A drone's camera tilts between a motor on the right and a free bearing on the left. This piece holds that bearing on the end of the camera's carrying bar. 200 are needed a year. The datum is the tilt axis, x, at mid-width; y is backward.

- The bar's end face is at x −24, from y 17 to 23 and 8 above and below the axis. It has pilot holes for two 2.2 × 9.5 tapping screws at y 19.4, z ±4.8.
- The bearing, 8 × 16 × 5, runs on the camera's hollow stub from x −24 to −29. The motor alone decides where the axis really lies, so the bearing must be able to follow it without strain.
- Two Ø1.2 leads leave the stub's end and must get out to the rear without touching anything that turns.
- The whole camera may be 85 wide.
- The load is the camera's weight, well under 5 N.

A printed bearing seat cannot be trusted to line up with a motor 50 mm away, so I do not ask it to. The seat is Ø16.5, a quarter millimetre larger all round than the bearing. The bearing is bedded in epoxy while it already sits on the stub, and so sets where the motor's axis puts it.

Behind the seat the pocket narrows to Ø14. That shoulder stops the outer ring, and the space beyond gives the leads room to turn. A slot 7 × 2.4 lets them out at the rear, past the bearing's end.

The pod is Ø27 and 14 long, closed by a 1.6 wall and chamfered at its outer rim, so the camera stays 76 wide. A 16 high arm runs back to the bar. Its two screws clamp 3 mm of plastic, with their heads sunk in Ø4.6 holes.

With so little load ASA is ample, printed in 0.1 mm layers.

The part in build123d (millimetres):

```python
"""Idler pod. Its bearing is bedded in epoxy while it sits on the camera's stub, and so takes the tilt motor's line."""

from build123d import *

CLEAR = {2: 2.4, 2.5: 2.9, 3: 3.4, 4: 4.5}
BEDDING = 0.25
POD_D, POD_FROM, POD_TO, POD_WALL, POD_RIM = 27, 24, 38, 1.6, 1
YOKE_Y = (17, 23)
YOKE_H = 16
YOKE_SCREW_Z = 4.8
LEAD_SLOT_X = 33
LEAD_SLOT_L = 7
LEAD_SLOT_W = 2.4
IDLER_OD = 16
IDLER_W = 5
TAPPING_SINK = 4.6


def facing(point, way):
    """The place at a point whose z points that way."""
    return Plane(origin=point, z_dir=way).location


UP, DOWN = (Align.CENTER, Align.CENTER, Align.MIN), (Align.CENTER, Align.CENTER, Align.MAX)
OUTWARD = (Align.MIN, Align.CENTER)
TILT_FRAME = Plane(origin=(0, 0, 0), x_dir=(0, 1, 0), z_dir=(1, 0, 0))  # looks along the tilt axis


def pod_side():
    """A pod and its arm, seen along the tilt axis."""
    with BuildSketch() as side:
        Circle(POD_D / 2)
        Rectangle(YOKE_Y[1], YOKE_H, align=OUTWARD)
    return side.sketch


def lead_slot(x, long):
    with BuildPart() as slot:
        with BuildSketch(Plane.XZ):
            with Locations((x, 0)):
                SlotOverall(long, LEAD_SLOT_W)
        extrude(amount=-YOKE_Y[1])
    return slot.part


YOKE_SCREWS = [(sum(YOKE_Y) / 2 - 0.6, z) for z in (YOKE_SCREW_Z, -YOKE_SCREW_Z)]

inner = TILT_FRAME.offset(-POD_FROM)
with BuildPart() as pod:
    extrude(inner * pod_side(), amount=POD_FROM - POD_TO)
    chamfer(pod.edges().group_by(Axis.X)[0], POD_RIM)
    with Locations(inner):
        Cylinder(IDLER_OD / 2 + BEDDING, IDLER_W, align=DOWN, mode=Mode.SUBTRACT)
        Cylinder(IDLER_OD / 2 - 1, POD_TO - POD_FROM - POD_WALL, align=DOWN, mode=Mode.SUBTRACT)
    add(lead_slot(-LEAD_SLOT_X, LEAD_SLOT_L), mode=Mode.SUBTRACT)
    with Locations(*[facing((-POD_FROM - 3, y, z), (-1, 0, 0)) for y, z in YOKE_SCREWS]):
        Cylinder(TAPPING_SINK / 2, POD_TO, align=UP, mode=Mode.SUBTRACT)
        Hole(CLEAR[2] / 2, depth=3)

result = pod.part
```
